- Two cross members keep the skids of a 32 kg multirotor from spreading when it lands. This is one of them; 100 a year.
- It joins two parallel steel skid tubes, 18 mm outside, with axes 800 mm apart and 15 mm above the ground. It lies at the height of those axes, square to them.
- Leaning legs of 12 mm tube stand on the same skids, their axes 20 mm further along.
- A 3 g landing pulls each member with 80 N. A stone may push up on it with 100 N at mid-span.
- The whole landing frame is joined permanently, then plated in a bath. It lives in wet grass and clay.

The pull hardly matters; the stone does. With free ends, 100 N over the 782 mm between the skids gives 19.6 N m. A 12 x 0.8 mm tube has a section modulus of 74 mm³, so it sees 265 MPa, under the 355 of S355 steel. The same steel as the skids also welds to them directly.

I saw the tube to 786 mm and notch both ends to the skid's 18 mm diameter. Each end then wraps the skid and can be welded all round without filler pieces. The notches are parallel, so the skids come out parallel too.

Welding closes both ends. Two 3 mm vents in the same side, each through one wall and 40 mm from a skid's axis, let hot gas out during welding. They sit near the ends because bending is greatest in the middle.

One vent couldn't drain the plating liquid: through a single 3 mm hole no air gets in past it, and what stays inside eats at the 0.8 mm wall. With two, air comes in at the upper one while liquid leaves at the lower. The frame is tilted each way with these vents down, rinsed and blown through. Zinc hardly reaches the bore, so wax goes in through the vents last, against the wet.

CAD program (build123d, mm):

```python
"""Tie tube, along x with its middle at the origin. The z axis lies level, along the skids."""

from build123d import *

TRACK = 800
SKID_D = 18
TIE_D = 12
TIE_WALL = 0.8
TIE_SHORT = 7
VENT_D, VENT_IN = 3, 40
SIDES = (1, -1)
DOWN = (Align.CENTER, Align.CENTER, Align.MAX)
CUT = Mode.SUBTRACT


def drill(places, diameter, depth):
    """Holes that run down the z axis of each place."""
    with Locations(*places):
        Cylinder(diameter / 2, depth, align=DOWN, mode=CUT)


diameter = TIE_D
wall = TIE_WALL
span = TRACK
notch = SKID_D
short = TIE_SHORT

with BuildPart() as tube:
    with BuildSketch(Plane.YZ):
        Circle(diameter / 2)
        Circle(diameter / 2 - wall, mode=CUT)
    extrude(amount=span / 2 - short, both=True)
    drill([(s * span / 2, 0, diameter) for s in SIDES], notch, 2 * diameter)
    drill([(s * (span / 2 - VENT_IN), 0, diameter / 2) for s in SIDES], VENT_D, diameter / 2)  # one lets air in while the other drains

result = tube.part
```
